We need the base plate of an 18 kg classroom robot, 1,000 a year. Its underside is 95 mm above the floor. Datum: centre line, x to the rear, axle at x = −22.

- On top: four 19.05 mm square columns, tapped M5, at x = −67 and 23, y = ±52; battery strap, M4 screws from above at (−22, ±52).
- Below: two pivot blocks, tapped M5 at x = −99 and −85, y = ±106.4; two castors, M5 on a 48 mm square about x = −142 and 105; rubber stops with M4 studs at (22, ±80); bumper, M4 screws from below at (−122, ±93) and (112, ±90).
- Leads go down at (−102, ±52), in 16 mm bushes.
- Tyres start at y = ±138. A drive flange, 56 mm across, at y = 119 to 124 rises up to 3 mm past the underside at the axle.
- The cover leaves x = −190 to 155, with rounded corners.

One castor may briefly carry all 177 N.

Everything bolts to one level, so a flat plate does the job: S235 steel, 2.66 mm thick, laser-cut and zinc-plated, with no bends and no tool to pay for.

The worst load is the whole 177 N on the rear castor when it points backward, 105 mm behind the rear columns. That is 18.6 N m over the 246 mm of plate that the holes for the columns and the rubber stops leave, or about 64 MPa if the plate shares it evenly, about a quarter of yield.

The plate is 268 mm wide, which leaves 4 mm to each tyre. A notch 44 mm long and 24 mm deep on each side lets the drive flange rise past the plate. The corners are cut off to follow the cover, and all are rounded to 5 mm.

Screws that end in a neighbour's thread, or in a loose nut, get 5.5 mm holes. The eight M4 places get 5.4 mm holes for self-clinching nuts, because nobody can hold a spanner there once the robot is closed. Two 16 mm holes take the cable bushes.

CAD program (build123d, mm):

```python
"""Chassis."""

from build123d import *

AXLE_X = -22
CLEAR = {3: 3.4, 3.5: 3.8, 4: 4.5, 5: 5.5}
CLINCH = {3: (4.2, 6.3, 1.5), 4: (5.4, 7.9, 2)}  # self-clinching nuts: hole, body, height
PLATE_T = 2.66
CHASSIS_HALF = [(-182, 62), (-138, 134), (-44, 134), (-44, 110), (0, 110), (0, 134), (90, 134), (124, 100), (142, 40)]  # one side, with a notch for the wheel housing
MOTOR_Y = 114
CASTOR_X = (-142, 105)
CASTOR_PITCH = 48
BOGIE_X = -92
BOGIE_BUSH = (10, 5.5, 15, 1)
BOGIE_PLAY = 0.25
BAR = (25.4, 12.7)
BAR_PITCH = 14
BLOCK_Y = MOTOR_Y - BOGIE_BUSH[3] - BOGIE_PLAY - BAR[1] / 2
SPRING_Y = 80
BEAM_X = 22
SPRINGS = [(BEAM_X, side * SPRING_Y) for side in (-1, 1)]
STRAP_SCREW_Y = 52
CABLE_HOLE, CABLE_HOLES = 16, [(AXLE_X - 80, side * 52) for side in (-1, 1)]
COLUMN_DX, COLUMN_Y = 45, 52
COLUMNS = [(AXLE_X + i * COLUMN_DX, j * COLUMN_Y) for i in (-1, 1) for j in (-1, 1)]
BUMPER_SCREWS = [(x, side * y) for x, y in ((-122, 93), (112, 90)) for side in (-1, 1)]
BLOCK_SCREWS = [(BOGIE_X + i * BAR_PITCH / 2, j * BLOCK_Y) for j in (-1, 1) for i in (-1, 1)]


def square(pitch_x, pitch_y=None):
    """The four corners of a hole pattern."""
    return [(i * pitch_x / 2, j * (pitch_y or pitch_x) / 2) for i in (-1, 1) for j in (-1, 1)]


CASTOR_SCREWS = [(at + x, y) for at in CASTOR_X for x, y in square(CASTOR_PITCH)]
STRAP_SCREWS = [(AXLE_X, side * STRAP_SCREW_Y) for side in (-1, 1)]

with BuildPart() as plate:
    with BuildSketch() as outline:
        Polygon(*[(x, -y) for x, y in CHASSIS_HALF], *CHASSIS_HALF[::-1], align=None)
        fillet(outline.vertices(), 5)
        with Locations(*CABLE_HOLES):
            Circle(CABLE_HOLE / 2, mode=Mode.SUBTRACT)
    extrude(amount=PLATE_T)
    for spots, diameter in ((SPRINGS + BUMPER_SCREWS + STRAP_SCREWS, CLINCH[4][0]), (COLUMNS + BLOCK_SCREWS + CASTOR_SCREWS, CLEAR[5])):
        with Locations(*spots):
            Hole(diameter / 2)

result = plate.part
```
